- Joins two crossed slides in a manual optical stage. Datum: its centre. The lower rail runs along X, the upper along Y, each ±7.5 mm.
- Each rail is 39 mm wide. Its near face is 1.5 mm from the midplane, its far face 12.7 mm.
- Saddle-side races: pairs of 2 x 54 mm rods, 21.8 mm off the rail's axis, 4.5 and 8.5 mm from the midplane. End pins are 1.5 x 10 mm.
- Behind one pair per slide: a 0.5 mm strip, and a gib 42 mm long, 2 mm high, tapering 1:50 from 2.43 mm, between M3 x 5 set screws.
- Actuators push with up to 520 N on 3.5 x 5 mm rollers, flush in the +X and +Y faces on the midplane.
- At full draw, each rail's lane, over 8 mm wide, ends 22 mm from centre and must stop there under the same force. The lower rail has a like lane toward -X, which ends 21 mm from centre at most.
- Spring posts, 2.5 mm in diameter and 4 mm deep, at (6.5, -28) above and (-25.5, 6.5) below; up to 11 N each.
- Dry air; 400 a year.

The saddle must carry two ball slides at right angles in little height. One block of 6061-T6, 60 x 60 x 23.4 mm, is milled with a channel above and another below, which leaves a 1.4 mm web. Each channel is 40.6 mm wide, so a rail has 0.8 mm each side. Its height leaves 1 mm to the plane of each rail's far face.

Grooves 6 mm high hold the rods at their height. Both grooves of a channel are cut in one set-up, to stay parallel. On one side a 2.2 mm slot continues behind the groove at 1:50 for the gib, with M3 threads from both ends.

The web is too thin for a 3.55 mm roller seat, so bosses 5.2 mm wide rise to 2.5 mm from the midplane. Their noses, 22 mm from centre, are the stops: 520 N on 4.2 x 1 mm is 124 MPa, which 6061-T6 bears. A third boss, at -X, has an empty seat.

The model, in CadQuery:

```python
"""Saddle."""

from math import sqrt

import cadquery as cq

BOND = 0.05
SIDE, SADDLE_TOP, WEB, CHANNEL, CORNER, EDGE = 60, 11.7, 0.7, 40.6, 0.7, 0.25
SLIDER_W = 39
END = SIDE / 2
RACE_X, RACE_Z, GROOVE_H = (CHANNEL + SLIDER_W) / 4, 6.5, 6
ROD_D = 2
ROD_L = 54
BALL_D = 3.5
ROD_DZ = (GROOVE_H - ROD_D) / 2
ROD_DX = sqrt(((BALL_D + ROD_D) / 2) ** 2 - ROD_DZ**2)
GROOVE_OUT = RACE_X + ROD_DX + ROD_D / 2
STRIP = (ROD_L, 5.7, 0.5)  # backs the two preloaded rods
GIB_SLOT, GIB_MOUTH, PRELOAD_X = 2.2, 25.9, -24.9
GIB_TAPER = 1 / 50
PRELOAD_DEPTH = 15.5
GIB_BED = 23.5  # the groove leaves the strip room to go back
PIN_D = 1.5
PIN_Y = 28
PIN_DEPTH = 10.1
PIN_SINK = 2.2
SADDLE_PINS = [(x, y) for y in (-PIN_Y, PIN_Y) for x in (-RACE_X - ROD_DX - STRIP[2], RACE_X + ROD_DX)]
BOSS_W, BOSS_TOP = 5.2, 2.5
BOSS_NOSE, BOSS_R = 22, 0.5  # its flat nose is the stop face
PAD_D = 3.5
PAD_DEPTH = 4.8
DRILL_POINT = 0.3
SPRING_X = 6.5
POST_D = 2.5
LOWER_POST_Y, UPPER_POST_Y = -25.5, -28  # the lower one stands further in, so that its spring stays clear of the screws that hold the lower rail to the table
POST_DEPTH = 4.6


def block(xs, ys, zs):
    """A box between two values on each axis."""
    low, high = zip(*map(sorted, (xs, ys, zs)))
    size = [b - a for a, b in zip(low, high)]
    return cq.Workplane("XY").box(*size, centered=False).translate(low)


def saddle_half(boss_turns):
    """One channel of the saddle, with a thrust boss at one end or at both."""
    half = (
        cq.Workplane("XY")
        .box(SIDE, SIDE, SADDLE_TOP, centered=(True, True, False))
        .edges("|Z")
        .chamfer(CORNER)
        .faces(">Z")
        .edges()
        .chamfer(EDGE)
        .cut(block((-CHANNEL / 2, CHANNEL / 2), (-END, END), (WEB, SADDLE_TOP)))
        .cut(block((-GIB_BED, GROOVE_OUT), (-END, END), (RACE_Z - GROOVE_H / 2, RACE_Z + GROOVE_H / 2)))
    )
    gib_slot = (
        cq.Workplane("XY", origin=(0, 0, RACE_Z))
        .polyline([(-GIB_MOUTH, -END), (0, -END), (0, END), (SIDE * GIB_TAPER - GIB_MOUTH, END)])
        .close()
        .extrude(GIB_SLOT / 2, both=True)
    )
    half = half.cut(gib_slot)
    for s in (-1, 1):
        preload_hole = (
            cq.Workplane("XZ", origin=(PRELOAD_X, s * END, RACE_Z)).circle(3 / 2).extrude(s * PRELOAD_DEPTH)
        )
        half = half.cut(preload_hole)
    half = (
        half.copyWorkplane(cq.Workplane("XY", origin=(0, 0, SADDLE_TOP)))
        .pushPoints(SADDLE_PINS)
        .cskHole(PIN_D, PIN_SINK, 90, PIN_DEPTH)
    )
    boss = (
        cq.Workplane("XY")
        .box(BOSS_W, END - BOSS_NOSE, BOSS_TOP, centered=(True, False, False))
        .edges("|Z and <Y")
        .fillet(BOSS_R)
        .translate((0, BOSS_NOSE, 0))
    )
    for turn in boss_turns:
        half = half.union(boss.rotate((0, 0, 0), (0, 0, 1), turn))
    return half


PAD_SEATS = (0, 90, 180)  # turns about z from the +x side

seat = PAD_D + BOND
pad_hole = (
    cq.Workplane("XY")
    .polyline(
        [
            (END, 0),
            (END, seat / 2),
            (END - PAD_DEPTH, seat / 2),
            (END - PAD_DEPTH - DRILL_POINT * seat, 0),
        ]
    )
    .close()
    .revolve(360, (0, 0, 0), (1, 0, 0))
)

# the lower slide is turned over about the diagonal, so that it runs across the upper
saddle = saddle_half([0]).union(saddle_half([0, 180]).rotate((0, 0, 0), (1, 1, 0), 180))
for turn in PAD_SEATS:
    saddle = saddle.cut(pad_hole.rotate((0, 0, 0), (0, 0, 1), turn))

upper_post = cq.Workplane("XY", origin=(SPRING_X, UPPER_POST_Y, WEB)).circle(POST_D / 2).extrude(-POST_DEPTH)
lower_post = cq.Workplane("XY", origin=(LOWER_POST_Y, SPRING_X, -WEB)).circle(POST_D / 2).extrude(POST_DEPTH)

result = saddle.cut(upper_post).cut(lower_post)
```
